Outer half of the drive housing in a toy robot's left foot. Zero is the housing's seam, w outward; (y, z) aft and up from the floor.

Four steel shafts, 2 mm, end at w = 15: wheels at (-27.5, 12) and (16, 12), second gear at (-6, 16.1), crown wheel at (-1.7, 24.5). The 24 mm wheels reach w = 11.8 and must touch the floor; the crown wheel reaches 4.3. Idlers at (-13.5, 12) and (2.1, 13.6) end at w = -3.3, the second gear at -1.1. All need 0.15 mm of end play.

The motor, 20.1 x 15.1 x 25, lies across the seam, its face 14.5 from the crown wheel's axis, leaning 13° aft. The inner half has screw tubes at (-24, 27.7) and (8.6, 69.1), and a 3.4 mm pin at (-0.3, 72.5). On this pin, midway on the seam, turns a link 2.4 mm thick and 6.2 mm across the outside of its eye, which runs up the leg. A 4.8 mm spring of 0.5 mm wire presses at (-5.3, 62.3), aft and up at 40°, with up to 5 N. The foot locates on the wheel axes in 5 mm holes.

Crown shaft: 2,700 rpm. Wheel load: 1 N. Build 200,000 yearly.

With shafts at up to 2,700 rpm and only about 1 N on each wheel, separate bearings would add cost for nothing. I mould the half in acetal, which lets greased steel run directly in its bores of 2.15 to 2.2 mm.

The wall is 1.3 mm. The wheel chamber is 12.5 mm deep and stops at z = 6.3, so the tyres stand out below.

Bosses face the two wheels and the crown wheel at 0.15 mm. Three 2.8 mm pins reach across the seam and stop 0.15 mm from the idlers and the second gear. Gaps therefore come from the mould and not from how far a shaft was pressed. The wheel bosses continue outward as spigots of about 4.75 mm to w = 15, which locate the foot.

Half of the motor's can and bearing bosses lies in a close pocket, which fixes the crown mesh. Half a 3.7 mm peg centres the spring. Two screw posts reach 3 mm into the other half's tubes, and a bore supports the end of its pin.

The part in FreeCAD (millimetres):

```python
"""Left gear case outer. X runs aft, Y up from the floor and Z outward from the seam: the brief's y, z and w."""

import math
import FreeCAD as App
import Part
from FreeCAD import Vector

WALL = 1.8
DRAFT = 1.0
PIN_DRAFT = 0.5
SCREW_L = 8
PILOT_D = 1.9
BOSS_D = 5.0
LEAD_IN = 0.4
OUTER = "outer"
INNER = "inner"
SHIN_LINK = ((4.8, 94), (-0.3, 72.5))  # pins on thigh and gear case
LINK_PIN = 3.4
LINK_ROOM = 1.4
SPRING_AT, SPRING_LEAN, SPRING_L, SPRING_PEG = (-12.2, 56.5), 40, 9, 3.5
SPRING_D = 4.8
SPRING_WIRE = 0.5
SOLE_Z = 4
AXLES = [(-27.5, 12), (16, 12)]
WHEEL_D = 24
WHEEL_W = (-0.6, 11.8)
MODULE = 0.5
PINION_Z = 8
SECOND_Z = 30
IDLER_Z = 26
AXLE_Z = 30
REAR_IDLER_RISE, CROWN_LEAN, MOTOR_LEAN = 6.5, 27, 13  # degrees
GEAR_W, SECOND_W, CROWN_W = (-6.8, -3.3), (-2.9, -1.1), (3.0, 4.3)  # planes of the gears
SHAFT_D, SHAFT_L, SHAFT_W = 2, 26, -11
CASE_WALL, CASE_W, CASE_REACH, END_PLAY = 1.3, {OUTER: 12.5, INNER: 7.6}, 3, 0.15
SHAFT_PLAIN = 4.2
MOTOR_D = 20.1
MOTOR_FLAT = 15.1
MOTOR_L = 25
MOTOR_AT = 14.5
MOTOR_NOSE, MOTOR_TAIL, MOTOR_TABS = (6.15, 1.7), (10, 2.3), 3.5  # diameter and length of its bearing bosses, its tabs off the middle


def turned(point, about, angle):
    a, du, dv = math.radians(angle), point[0] - about[0], point[1] - about[1]
    return about[0] + du * math.cos(a) - dv * math.sin(a), about[1] + du * math.sin(a) + dv * math.cos(a)


def toward(point, distance, angle):
    return turned((point[0] + distance, point[1]), point, angle)


def bearing(a, b):
    return math.degrees(math.atan2(b[1] - a[1], b[0] - a[0]))


def meeting(a, ra, b, rb, side):
    """The point ra from a and rb from b, to the left (1) or right (-1) of the line from a to b."""
    d = math.hypot(b[0] - a[0], b[1] - a[1])
    return toward(a, ra, bearing(a, b) + side * math.degrees(math.acos((ra * ra + d * d - rb * rb) / (2 * ra * d))))


def rectangle(u0, u1, v0, v1):
    return [(u0, v0), (u1, v0), (u1, v1), (u0, v1)]


def outline(corners, grow=0.0):
    """A polygon of (u, v) or (u, v, radius), moved outward by grow."""
    points = [Vector(c[0], c[1], 0) for c in corners]
    hand = math.copysign(1, sum(a.cross(b).z for a, b in zip(points, points[1:] + points[:1])))
    ends, edges = [], []
    for k, corner in enumerate(corners):
        before = (points[k] - points[k - 1]).normalize()
        after = (points[(k + 1) % len(points)] - points[k]).normalize()
        bend = math.atan2(before.cross(after).z, before.dot(after))
        inward = (before - after).normalize()
        point = points[k] + inward * (math.copysign(1, bend) * hand * grow / math.cos(bend / 2))
        if len(corner) > 2 and corner[2]:
            radius = max(corner[2] + grow * math.copysign(1, bend * hand), 0.15)
            run = radius * math.tan(abs(bend) / 2)
            middle = point - inward * (radius / math.cos(bend / 2) - radius)
            ends.append((point - before * run, middle, point + after * run))
        else:
            ends.append((point,))
    for this, following in zip(ends, ends[1:] + ends[:1]):
        if len(this) == 3:
            edges.append(Part.Arc(*this).toShape())
        edges.append(Part.LineSegment(this[-1], following[0]).toShape())
    return Part.Wire(edges)


def prism(corners, w0, w1, grow=0.0, draft=DRAFT):
    """The outline at w0, narrowing toward w1 by the draft; a negative draft widens it."""
    taper = abs(w1 - w0) * math.tan(math.radians(draft))
    start = outline(corners, grow).translated(Vector(0, 0, w0))
    end = outline(corners, grow - taper).translated(Vector(0, 0, w1))
    return Part.makeLoft([start, end], True, True)


def post(at, d, w0, w1, draft=PIN_DRAFT, edge=0.0):
    """A round boss, pin or hole of diameter d at w0, narrowing toward w1, where its edge may be broken."""
    r1, way = d / 2 - abs(w1 - w0) * math.tan(math.radians(draft)), math.copysign(1, w1 - w0)
    tip = [(r1, w1 - way * edge), (r1 - edge, w1)] if edge else [(r1, w1)]
    return spun([(0, w0), (d / 2, w0)] + tip + [(0, w1)], at)


def funnel(at, d, w0, w1, edge=LEAD_IN, draft=PIN_DRAFT):
    """A hole with a lead-in at its mouth w0, narrowing to diameter d at w1."""
    r, way = d / 2 + lean(abs(w1 - w0), draft), math.copysign(1, w1 - w0)
    return spun([(0, w0 - way * 0.1), (r + edge + 0.1, w0 - way * 0.1), (r, w0 + way * edge), (d / 2, w1), (0, w1)], at)


def spun(profile, at=(0, 0)):
    """A profile of (radius, w) turned about the pull."""
    points = [Vector(0, -r, w) for r, w in profile]
    solid = Part.Face(Part.makePolygon(points + points[:1])).revolve(Vector(0, 0, 0), Vector(0, 0, 1), 360)
    if solid.Volume < 0:
        solid.reverse()
    return solid.translated(Vector(at[0], at[1], 0))


def placed(shape, placement):
    return shape.transformed(placement.toMatrix())


def across(profile):
    """A profile of (radius, u) turned about a level axis in the seam."""
    return placed(spun(profile), LEVEL)


def below(w=0.0):
    return Part.makeBox(600, 800, 100, Vector(-300, -400, w - 100))


def boss(at, d=BOSS_D, start=-1.0):
    return post(at, d, start, 36, -PIN_DRAFT)


def pilot(at, depth, reach):
    return post(at, PILOT_D, -reach - 0.5, min(depth, 14 - reach))


def spigot(at, reach, start=0.3):
    """The end of a screw's boss, which registers in the tube of the other half."""
    return post(at, BOSS_D + lean(start + reach, PIN_DRAFT), start, -reach, edge=0.3)


def lean(depth, draft=DRAFT):
    return depth * math.tan(math.radians(draft))


def link_bore(at, depth):
    return funnel(at, LINK_PIN + 0.1, LINK_ROOM, depth)


def centres(z1, z2):
    return MODULE * (z1 + z2) / 2


LEVEL = App.Placement(Vector(0, 0, 0), App.Rotation(Vector(1, 1, 1), 120))  # X to Y, Y to Z, Z to X
IDLERS = [toward(AXLES[0], centres(AXLE_Z, IDLER_Z), 0), toward(AXLES[1], centres(AXLE_Z, IDLER_Z), 180 - REAR_IDLER_RISE)]
SECOND = meeting(IDLERS[0], centres(PINION_Z, IDLER_Z), IDLERS[1], centres(PINION_Z, IDLER_Z), 1)
CROWN_AT = toward(SECOND, centres(PINION_Z, SECOND_Z), 90 - CROWN_LEAN)
SHAFTS = [*AXLES, SECOND, CROWN_AT]
MOTOR_X, MOTOR_Z = Vector(0, 0, 1), Vector(*toward((0, 0), -1, 90 - MOTOR_LEAN), 0)
MOTOR_PLANE = App.Placement(
    Vector(*toward(CROWN_AT, MOTOR_AT, 90 - MOTOR_LEAN), 0),
    App.Rotation(MOTOR_X, MOTOR_Z.cross(MOTOR_X), MOTOR_Z, "ZXY"),
)
CASE_SCREWS = [(-24, 27.7), toward(CROWN_AT, MOTOR_AT + MOTOR_L + 6.2, 90 - MOTOR_LEAN)]


def motor_can(grow, z0, z1, draft=0.0):
    """The can of a 130 motor about +Z, its flats toward Y."""
    can = Part.makeCylinder(MOTOR_D / 2 + grow, z1 - z0 + 2, Vector(0, 0, z0 - 1))
    can = can.rotated(Vector(0, 0, 0), Vector(0, 0, 1), 180)
    flats = prism(rectangle(-MOTOR_FLAT / 2 - grow, MOTOR_FLAT / 2 + grow, z0, z1), -12, 12, lean(16, draft), draft)
    return can.common(placed(flats, LEVEL))


def along_motor(u0, u1, v0, v1):
    """A rectangle across and along the motor, from its face toward its rear."""
    face = toward(CROWN_AT, MOTOR_AT, 90 - MOTOR_LEAN)
    return [turned((face[0] + u, face[1] + v), face, -MOTOR_LEAN) for u, v in rectangle(u0, u1, v0, v1)]


def shaft_bearing(at, mouth, plain, end):
    """A bore through the case, with a funnel at its mouth and room for the knurl as far as the shaft's plain end."""
    r, wide = SHAFT_D / 2 + 0.07, SHAFT_D / 2 + 0.25
    if plain - mouth < 1:
        return funnel(at, 2 * r, mouth, end + 0.5, 0.7)
    edge = 1
    return spun([(0, mouth - 0.1), (wide + edge + 0.2, mouth - 0.1), (wide + 0.1, mouth + edge), (wide, plain - 0.3), (r + 0.03, plain), (r, end + 0.5), (0, end + 0.5)], at)


SPRING_SEAT = App.Placement(
    Vector(*toward(SPRING_AT, SPRING_L, SPRING_LEAN), 0),
    App.Rotation(Vector(0, 0, 1), SPRING_LEAN + 180),
)  # on the gear case, X along the spring


def gear_case():
    w, floor, r = CASE_W[OUTER], SOLE_Z + WALL + 0.5, WHEEL_D / 2 + 0.75
    (front, z), (rear, _) = AXLES
    box = [(front - r, floor - 3), (rear + r, floor - 3), (rear + r, z + r, r - 0.5), (front - r, z + r, r - 0.5)]
    upper, end = CASE_W[INNER], SHAFT_W + SHAFT_L
    # bosses hold each gear, or gear and wheel, in its place, so the depth to which a shaft is pressed sets no gap
    mouths = [WHEEL_W[1] + END_PLAY] * 2 + [CROWN_W[1] + 1.2, CROWN_W[1] + END_PLAY]
    neck, nose, tail = along_motor(-4.5, 4.5, -MOTOR_AT, -1.2), MOTOR_NOSE[0] / 2 + 0.07, MOTOR_TAIL[0] / 2 + 0.1
    seat = [SPRING_SEAT.multVec(Vector(0, v, 0)) for v in (-3.2, 3.2)]
    lug = [*[toward(SHIN_LINK[1], 4.6, a) + (2.5,) for a in (45, 125)], *[(p.x, p.y) for p in seat], toward(SHIN_LINK[1], 14, 280)]
    peg = SPRING_D / 2 - SPRING_WIRE - 0.05

    form = prism(box, 0, w + CASE_WALL, CASE_WALL).multiFuse([
        post(CROWN_AT, 17 + 2 * CASE_WALL, 0, upper + CASE_WALL),
        prism(neck, 0, upper + CASE_WALL, CASE_WALL),
        placed(motor_can(0.1 + CASE_WALL, -MOTOR_L - 3.9, 1.5, DRAFT), MOTOR_PLANE).cut(below()),
        prism(lug, 0, LINK_ROOM + 2.6),
        prism(along_motor(-1.6, 1.6, MOTOR_L + 2, MOTOR_L + 5), 0, 2.8),
        *[post(at, BOSS_D, 0, end) for at in SHAFTS],
        placed(across([(0, -1), (peg, -1), (peg, SPRING_PEG - 0.5), (peg - 0.5, SPRING_PEG), (0, SPRING_PEG + 0.05)]).cut(below()), SPRING_SEAT),
        *[post(at, BOSS_D + 0.4, 0, SCREW_L) for at in CASE_SCREWS],
    ])
    form = form.cut(prism(rectangle(-60, 60, -10, floor), -1, 20, draft=-DRAFT))

    bearings = spun([(0, 2.1), (nose, 2), (nose, -1), (tail, -1), (tail, -MOTOR_L - MOTOR_TAIL[1] - 0.2), (0, -MOTOR_L - MOTOR_TAIL[1] - 0.35)])
    bearings = bearings.rotated(Vector(0, 0, 0), Vector(0, 0, 1), -90)
    hollow = prism(box, -0.5, w).multiFuse([
        post(CROWN_AT, 17, -0.5, upper),
        prism(neck, -0.5, upper),
        placed(motor_can(0.1, -MOTOR_L - 0.1, 0.1, PIN_DRAFT), MOTOR_PLANE),
        placed(bearings, MOTOR_PLANE),
        prism(along_motor(6.4, 11, MOTOR_L - 4.5, MOTOR_L + 5), -0.5, MOTOR_TABS + 1.6),  # for the motor's tabs and leads
        prism(rectangle(SHIN_LINK[1][0] - 10, SHIN_LINK[1][0] + 4.4, SHIN_LINK[1][1] - 4.4, 85), -0.5, LINK_ROOM),
    ])
    for at, mouth in zip(SHAFTS, mouths):
        hollow = hollow.cut(boss(at, BOSS_D + 0.4, mouth))

    piece = form.cut(hollow)
    piece = piece.cut(link_bore(SHIN_LINK[1], LINK_ROOM + 3))
    for at, mouth in zip(SHAFTS, mouths):
        piece = piece.cut(shaft_bearing(at, mouth, end - SHAFT_PLAIN + 0.3, end))

    keepers = [*[post(toward(at, 4, -92), 2.8, w + 0.5, GEAR_W[1] + END_PLAY, edge=0.3) for at in IDLERS], post(toward(SECOND, 4.8, -100), 2.8, w + 0.5, SECOND_W[1] + END_PLAY, edge=0.3)]  # of the idlers and the second gear
    piece = piece.multiFuse([spigot(at, CASE_REACH) for at in CASE_SCREWS] + keepers)
    for at in CASE_SCREWS:
        piece = piece.cut(pilot(at, SCREW_L - CASE_REACH, CASE_REACH))
    return piece.removeSplitter()


result = gear_case()
Part.show(result)
```
